Housing for a welding robot's elbow drive and wrist motors. Datum: roll axis x, 60 under the elbow axis y; front −x.

- Elbow reducer: body 245, 16 M12 on 274, seat y = 120. Motor: spigot 180, four M10 on 284, y = −134.
- Wrist motors, 125 square: spigot 110, four M8 on 145; x = 218, 272, 254 at z = −155, 0, 155. The outer two slide ±3.5 to tension belts, which must be inspectable.
- Wrist tube: spigot 170, eight M10 on 240 (±18°, ±54° from ±z), x = −686.
- Shaft bearing 45x68x12, rear face x = 152.
- Elbow buffers, 60 long: radius 192, y 140, struck at −139° and 164° (+x toward −z).
- Hose tray: four M10, z = 248, x −40/215, y −55/25. Cable box: four M8, z = 104, x −420/−300, y ±25.
- Tray stay: two M8, y = −114, at x −205, z 82 and x −178, z 102. Hose guard: two M6, z = 100, x −548, y ±14. Cable clips: one M6 each, y = 100, x 242, z 140/−40.
- Upper arm: inner face y = 169. Gauge pin to zero the elbow: 8, radius 168 at 192.5°, from y = 165.

Load: 210 kg at 2.0 m; 9,300 N m peak. 300 yearly.

One casting can hold the elbow drive, three motors and the wrist in line. I choose A356 for low weight and sand casting for 300 a year. A package of cores forms the inside, and five sides are then milled, with the two buffer seats at a slant.

The shell is 12 mm thick, but only nine or ten where the crown rises steeply to the elbow. Its neck is about 180 mm across, with a section modulus near 250 cm³. The payload bends it there by 210 x 9.81 x 1.41 = 2,900 N m, or 12 MPa. Even the full 9,300 N m would give only 37 MPa.

The rear wall is 20 mm, for the motor threads, and is stepped to the three flange depths. The two sliding motors get recesses 117 mm wide round their 110 mm spigots. A 20 mm web inside carries the shaft bearing.

An oval window of 220 x 46 mm in the side shows a span of both belts. An arc cast round the elbow seat carries the buffers, and bosses rise to the tray and box.

CAD program (build123d, mm):

```python
"""Forearm."""

import math
from collections import namedtuple
from functools import cache
from build123d import *

X, Y, Z = Vector(1, 0, 0), Vector(0, 1, 0), Vector(0, 0, 1)
ORIGIN = Vector(0, 0, 0)
ELBOW_DROP = 60                 # the roll axis, A4, lies this far under the elbow axis, A3
ARM_SIDE = 169                  # inner face of the upper arm from the middle plane
PILOT = 6                       # depth of the recess in the upper arm that centres the reducer's output
A3_RANGE = [-220, 65]
PITCH = {3: 0.5, 4: 0.7, 5: 0.8, 6: 1, 8: 1.25, 10: 1.5, 12: 1.75, 14: 1.5, 16: 2, 24: 3}       # M14 is a fine thread, the others are coarse
DRILL_POINT = 118
LEAD_IN = 0.8                   # chamfer of milled seats
RING_PLAY = 0.025               # the bearing's outer ring slides into a seat this much over size, G7, and is bonded
Key = namedtuple("Key", "width height length")
SMALL_KEY, LARGE_KEY = Key(5, 5, 18), Key(8, 7, 40)     # DIN 6885 A, sunk by half
Bearing = namedtuple("Bearing", "bore outside width split")
B6909 = Bearing(45, 68, 12, 55)
GAUGE = 8


def facing(point, way, turn=0):
    """The plane through a point that looks along a way, turned about it."""
    way = Vector(way).normalized()
    across = Z if abs(way.X) > 0.9 else X
    across = (across - way * across.dot(way)).normalized()
    return Plane(Vector(point), across.rotate(Axis(ORIGIN, way), turn), way)


def at(point, way=Z, turn=0):
    return facing(point, way, turn).location


def polar(radius, angle, z=0):
    return Vector(radius * math.cos(math.radians(angle)), radius * math.sin(math.radians(angle)), z)


def circle(centre, way, diameter, count, start=None):
    """The places of a screw circle."""
    start = 180 / count if start is None else start
    return [facing(centre, way).from_local_coords(polar(diameter / 2, start + 360 * k / count)) for k in range(count)]


def grid(xs, ys, zs):
    return [Vector(x, y, z) for x in xs for y in ys for z in zs]


def both(size, middle=0):
    return middle - size, middle + size


def oblong(u0, u1, v0, v1, radius=0):
    return [(u, v, radius) if radius else (u, v) for u, v in ((u0, v0), (u1, v0), (u1, v1), (u0, v1))]


def shifted(spots, by):
    return [Vector(spot) + by for spot in spots]


Cut = namedtuple("Cut", "kind spots out d depth inner through")


def feature(kind):
    def cut(spots, out, d, depth=0, inner=0, through=False):
        return Cut(kind, [Vector(spot) for spot in spots], Vector(out), d, depth, inner, through or kind == "hole")
    return cut


tapped = feature("tap")
reamed = feature("ream")
recess = feature("recess")      # milled round, with a flat floor
seat = feature("seat")          # the same, finished to fit, with a lead-in
pad = feature("pad")            # a round face of a casting that is milled flat
Motor = namedtuple("Motor", "square corner length flange spigot circle screw bore key plug cap slide splined", defaults=(0, 0, False))
MOTOR_SLIDE = 3.5               # motors that drive a belt slide this far each way in the slots of their flanges, to tension it
ELBOW_MOTOR = Motor(222, 35, 340, 18, 180, 284, 10, 30, LARGE_KEY, 46)
WRIST_MOTOR = Motor(125, 35, 284, 14, 110, 145, 8, 15, SMALL_KEY, 28, slide=MOTOR_SLIDE)
SPIGOT = 4
Reducer = namedtuple("Reducer", "flange body output front flange_from flange_to length case_screws output_screws hollow through dowels discs", defaults=(None, (0.7, 0.42)))
ELBOW_GEAR = Reducer(300, 245, 205, 12, 27, 55, 138, (274, 16, 12), (165, 12, 16), 64, False)
Buffer = namedtuple("Buffer", "width height length")
BUFFER_ROOM = 4
Stop = namedtuple("Stop", "radius tooth sweep buffer gauge gauge_r")
ELBOW_STOP = Stop(192, 9, [90 + angle for angle in A3_RANGE], Buffer(70, 50, 60), 192.5, 168)
STOP_TOP = ARM_SIDE - BUFFER_ROOM


def buffer_seats(stop, centre):
    """The planes on which the two buffers stand; they look toward the upper arm's tooth, which strikes the buffers."""
    return [Plane(at(centre + Y * (STOP_TOP - stop.buffer.height / 2), Y, angle + side * stop.tooth) * at((stop.radius, side * stop.buffer.length, 0), -side * Y))
            for angle, side in zip(stop.sweep, (-1, 1))]


def buffer_cuts(faces):
    return {f"buffer_{k}": tapped([face.origin], face.z_dir, 8, 16) for k, face in enumerate(faces, 1)}


def stop_cuts(stop, centre):
    return dict(**buffer_cuts(buffer_seats(stop, centre)), gauge=reamed(circle(centre + Y * STOP_TOP, Y, 2 * stop.gauge_r, 1, stop.gauge), Y, GAUGE, 12))


ELBOW = Z * ELBOW_DROP
ELBOW_SEAT, ELBOW_SIDE = ARM_SIDE + PILOT - ELBOW_GEAR.flange_to, -134
FOREARM_ROWS = [(-590, 90, -90, 90, 82, 78), (-505, 93, -94, 92, 77, 68), (-420, 97, -97, 95, 71, 58), (-335, 101, -100, 97, 66, 46),
                (-250, 105, -103, 100, 63, 34), (-165, 108, -108, 130, 62, 30), (-80, 110, -120, 192, 50, 30), (5, 110, -138, 209, 32, 30),
                (90, 106, -180, 213, 26, 30), (175, 96, -220, 222, 22, 28), (260, 84, -230, 224, 22, 26)]
FOREARM_WALL, REAR_WALL = 12, 20
COLLAR_X = -686
COLLAR = [(0, 570), (98, 570), (133, 642), (133, 667), (131, 668), (133, 669), (133, -COLLAR_X), (0, -COLLAR_X)]
COLLAR_ROOM = [(0, 540), (70, 540), (70, 575), (104, 640, 8), (104, 655, 5), (76, 655), (76, 700), (0, 700)]
ELBOW_BOSS_R, ELBOW_BOSS_IN = 153, 72
MOTOR_PITCH = 155
WRIST_MOTORS = [Vector(218, 0, -MOTOR_PITCH), Vector(254, 0, MOTOR_PITCH), Vector(272, 0, 0)]      # flange faces of A4, A5, A6
WRIST_AXES = ("A4", "A5", "A6")
REAR_STEP = -82
WEB_X, WEB_T, WEB_H = 152, 20, 100          # the web that bears the outer shaft
WRIST_SPIGOT, WRIST_CIRCLE = 170, 240
WRIST_SCREW_ANGLES = [side + lean for side in (0, 180) for lean in (-54, -18, 18, 54)]
TRAY_Z = 248
TRAY_POSTS, TRAY_POST_D = grid((-40, 215), (-55, 25), [TRAY_Z]), 30
JUNCTION_Z = 104
FOREARM_PAD = (Vector(-472, 0, 100), 36, 44)       # before the box: middle, length, width
JUNCTION_PADS = grid((-420, -300), both(25), [JUNCTION_Z])
STAY_Y = -114
STAY_SCREWS = [Vector(-205, STAY_Y, 82), Vector(-178, STAY_Y, 102)]
GUARD_PAD = Vector(-548, 0, 100)
FEED_RIB, FEED_RIB_W = [(-578, 73), (-460, 73), (-440, 76), (-282, 76), (-282, 90), (-578, 82)], 82
GUARD_SCREWS = [GUARD_PAD + Y * y for y in both(14)]
CLIP_PADS = grid([242], [100], (140, -40))
BELT_WINDOW, WINDOW_L, WINDOW_W, WINDOW_RIM, WINDOW_DEPTH = facing((188, 103, 0), Y, -78), 174, 46, 18, 29
WINDOW_SCREWS = [BELT_WINDOW.from_local_coords(spot) for spot in grid(both(WINDOW_L / 4), both(WINDOW_W / 2 + 10), [0]) + grid(both((WINDOW_L + WINDOW_W) / 2 + 10), [0], [0])]
FOREARM_CUTS = dict(
    reducer_face=pad([ELBOW + Y * ELBOW_SEAT], Y, 302, inner=235),
    reducer_seat=seat([ELBOW + Y * ELBOW_SEAT], Y, ELBOW_GEAR.body, 74, through=True),
    reducer=tapped(circle(ELBOW + Y * ELBOW_SEAT, Y, *ELBOW_GEAR.case_screws[:2]), Y, 12, 26),
    motor_face=pad([ELBOW + Y * ELBOW_SIDE], -Y, 314, inner=170),
    motor_seat=seat([ELBOW + Y * ELBOW_SIDE], -Y, ELBOW_MOTOR.spigot, 46, through=True),
    motor=tapped(circle(ELBOW + Y * ELBOW_SIDE, -Y, ELBOW_MOTOR.circle, 4, 0), -Y, ELBOW_MOTOR.screw, 26),
    rear_seat=seat(WRIST_MOTORS[2:], X, WRIST_MOTOR.spigot, SPIGOT + 1),
    rear_slides=recess(WRIST_MOTORS[:2], X, WRIST_MOTOR.spigot + 2 * MOTOR_SLIDE, SPIGOT + 1),
    rear_ways=recess(WRIST_MOTORS, X, 107, 40, through=True),
    **{f"{axis}_motor": tapped(circle(face, X, WRIST_MOTOR.circle, 4), X, 8, 19) for axis, face in zip(WRIST_AXES, WRIST_MOTORS)},
    bearing=seat([X * WEB_X], X, B6909.outside + RING_PLAY, B6909.width),
    shaft_way=recess([X * WEB_X], X, 61, WEB_T, through=True),
    collar_face=pad([X * COLLAR_X], -X, 266, inner=152),
    collar_seat=seat([X * COLLAR_X], -X, WRIST_SPIGOT, 8),
    wrist=tapped([facing(X * COLLAR_X, -X).from_local_coords(polar(WRIST_CIRCLE / 2, a)) for a in WRIST_SCREW_ANGLES], -X, 10, 24),
    tray=tapped(TRAY_POSTS, Z, 10, 24),
    junction=tapped(JUNCTION_PADS, Z, 8, 16),
    guard=tapped(GUARD_SCREWS, Z, 6, 15),
    clip=tapped(CLIP_PADS[:1], Y, 6, 12),
    small_clip=tapped(CLIP_PADS[1:], Y, 6, 12),
    window=tapped(WINDOW_SCREWS, Y, 5, 11),
    **stop_cuts(ELBOW_STOP, ELBOW),
    stay_faces=pad(STAY_SCREWS, -Y, 26),
    stay=tapped(STAY_SCREWS, -Y, 8, 16))
GUARD_W = 50


def outline(corners, plane=Plane.XY):
    """A sketch through corners (u, v) or (u, v, radius)."""
    points = [corner[:2] for corner in corners]
    area = sum(a[0] * b[1] - b[0] * a[1] for a, b in zip(points, points[1:] + points[:1]))
    with BuildSketch(plane) as sketch:
        Polygon(*(points if area > 0 else points[::-1]), align=None)
        for u, v, radius in (corner for corner in corners if len(corner) == 3):
            fillet(sketch.vertices().sort_by_distance((u, v, 0))[0], radius)
    return sketch.sketch


def side_view(y):
    """The plane at y on which (u, v) are x and z; it looks toward -y."""
    return Plane.XZ.offset(-y)


def slab(corners, plane, thickness, mode=Mode.ADD, taper=0):
    extrude(outline(corners, plane), thickness, dir=plane.z_dir, taper=taper, mode=mode)


def block(x0, x1, y0, y1, z0, z1, mode=Mode.ADD):
    with Locations(((x0 + x1) / 2, (y0 + y1) / 2, (z0 + z1) / 2)):
        Box(abs(x1 - x0), abs(y1 - y0), abs(z1 - z0), mode=mode)


ON_FACE = (Align.CENTER, Align.CENTER, Align.MIN)


def rounds(spots, way, d, length, mode=Mode.ADD):
    with Locations(*[at(spot, way) for spot in spots]):
        Cylinder(d / 2, length, align=ON_FACE, mode=mode)


def bosses(spots, out, d, height, draft=3, mode=Mode.ADD):
    """Cast bosses, measured from their tops."""
    with Locations(*[at(spot, -out) for spot in spots]):
        Cone(d / 2, d / 2 + height * math.tan(math.radians(draft)), height, align=ON_FACE, mode=mode)


def turned(section, centre=ORIGIN, way=Z, mode=Mode.ADD, angles=(0, 360)):
    """Revolves a section of (radius, length) corners about an axis."""
    end = facing(centre, way, angles[0])
    revolve(outline(section, Plane(end.origin, end.x_dir, -end.y_dir)), Axis(end.origin, end.z_dir), angles[1] - angles[0], mode=mode)


def pilot_depth(cut):
    """How deep the drill goes."""
    return cut.depth + {"tap": 3 * PITCH.get(cut.d, 0), "ream": cut.through}.get(cut.kind, 0)


def pilot_size(cut):
    return round(cut.d - {"tap": PITCH.get(cut.d, 0), "ream": 0.2}.get(cut.kind, 0), 2)


def cutter(cut):
    """What one hole or seat takes away, under z = 0."""
    r, core = cut.d / 2, cut.inner / 2
    section = [(core, 0), *([(r + LEAD_IN, 0), (r, -LEAD_IN)] if cut.kind == "seat" else [(r, 0)]), (r, -cut.depth)]
    if cut.through or cut.kind in ("seat", "recess"):
        section.append((core, -cut.depth))
    else:
        small, deep = pilot_size(cut) / 2, pilot_depth(cut)
        section += [(small, -cut.depth)] * (small < r) + [(small, -deep)] * (deep > cut.depth) + [(0, -deep - small / math.tan(math.radians(DRILL_POINT / 2)))]
    with BuildPart() as tool:
        turned(section)
    return tool.part


def machine(cuts):
    """Seats and recesses first, then all holes."""
    for kinds in (("seat", "recess"), ("hole", "blind", "ream", "tap")):
        tools = [at(spot, cut.out) * tool for cut in cuts.values() if cut.kind in kinds for tool in [cutter(cut)] for spot in cut.spots]
        if tools:
            add(tools, mode=Mode.SUBTRACT)


def centred(length, width, radius=0):
    return oblong(*both(length / 2), *both(width / 2), radius)


def stop_block(stop, centre, foot, angles):
    """An arc that rises beside the reducer from the y of foot, cut back where the buffers stand."""
    width, height, length = stop.buffer
    inside, outside = stop.radius - width / 2 - 1, math.ceil(math.hypot(stop.radius + width / 2, length))
    with BuildPart() as arc:
        turned([(inside - 6, foot), (outside - 30, foot), (outside, STOP_TOP - height), (outside, STOP_TOP), (inside, STOP_TOP), (inside, foot + 40), (inside - 6, foot + 40)],
               centre, Y, angles=angles)
        for face in buffer_seats(stop, centre):
            slab(centred(2 * width, 5 * height), face, length + 2, Mode.SUBTRACT)
    return arc.part


def forearm_loft(wall=0, rear=0):
    """The forearm's outside, or the room that a wall leaves in it, with the stepped end for the motors."""
    with BuildPart() as body:
        loft([outline([(wall - half, z0 + wall, low - wall), (half - wall, z0 + wall, low - wall), (half - wall, z1 - wall, high - wall), (wall - half, z1 - wall, high - wall)],
                      Plane.YZ.offset(x)) for x, half, z0, z1, low, high in FOREARM_ROWS])
        lower, upper = WRIST_MOTORS[0].X - rear, WRIST_MOTORS[1].X - rear
        slab([(lower, -300), (300, -300), (300, 300), (upper, 300), (upper, REAR_STEP + wall), (lower, REAR_STEP + wall)], side_view(150), 300, Mode.SUBTRACT)
    return body.part


def belt_window(rim=0):
    with BuildSketch(BELT_WINDOW) as window:
        SlotCenterToCenter(WINDOW_L, WINDOW_W + 2 * rim)
    return window.sketch


@cache
def forearm_body():
    with BuildPart() as room:
        add(forearm_loft(FOREARM_WALL, REAR_WALL))
        block(WEB_X - WEB_T, WEB_X, -150, 150, *both(WEB_H / 2), Mode.SUBTRACT)
    with BuildPart() as forearm:
        add(forearm_loft())
        turned(COLLAR, way=-X)
        add(room.part, mode=Mode.SUBTRACT)
        turned(COLLAR_ROOM, way=-X, mode=Mode.SUBTRACT)
        turned(oblong(0, ELBOW_BOSS_R, ELBOW_BOSS_IN, ELBOW_SEAT), ELBOW, Y)
        add(stop_block(ELBOW_STOP, ELBOW, ELBOW_BOSS_IN + 2, (ELBOW_STOP.sweep[1] + ELBOW_STOP.tooth, ELBOW_STOP.sweep[0] + 360 - ELBOW_STOP.tooth)))
        slab(centred(ELBOW_MOTOR.square, ELBOW_MOTOR.square, 8), facing(ELBOW + Y * ELBOW_SIDE, Y, 45), 44)
        slab(centred(WRIST_MOTOR.square + 6, WRIST_MOTOR.square + 6, 10), facing(WRIST_MOTORS[2], -X), REAR_WALL)
        rounds(shifted(FOREARM_CUTS["A4_motor"].spots + FOREARM_CUTS["A5_motor"].spots, -X * 10), -X, 20, 19)
        bosses(TRAY_POSTS, Z, TRAY_POST_D, 52)
        slab(FEED_RIB, side_view(FEED_RIB_W / 2), FEED_RIB_W)
        bosses(JUNCTION_PADS, Z, 28, 22)
        bosses(STAY_SCREWS, -Y, 26, 28)
        bosses(CLIP_PADS, Y, 20, 22)
        slab(centred(30, GUARD_W + 4, 6), facing(GUARD_PAD, -Z), 16)
        slab(centred(*FOREARM_PAD[1:], 6), facing(FOREARM_PAD[0], -Z), FOREARM_WALL)
        extrude(belt_window(WINDOW_RIM), WINDOW_DEPTH - 9, dir=-Y)
        extrude(belt_window(), WINDOW_DEPTH, dir=-Y, mode=Mode.SUBTRACT)
    return forearm.part


body = forearm_body()
cuts = FOREARM_CUTS

with BuildPart() as piece:
    add(body)
    machine(cuts)

result = piece.part
```
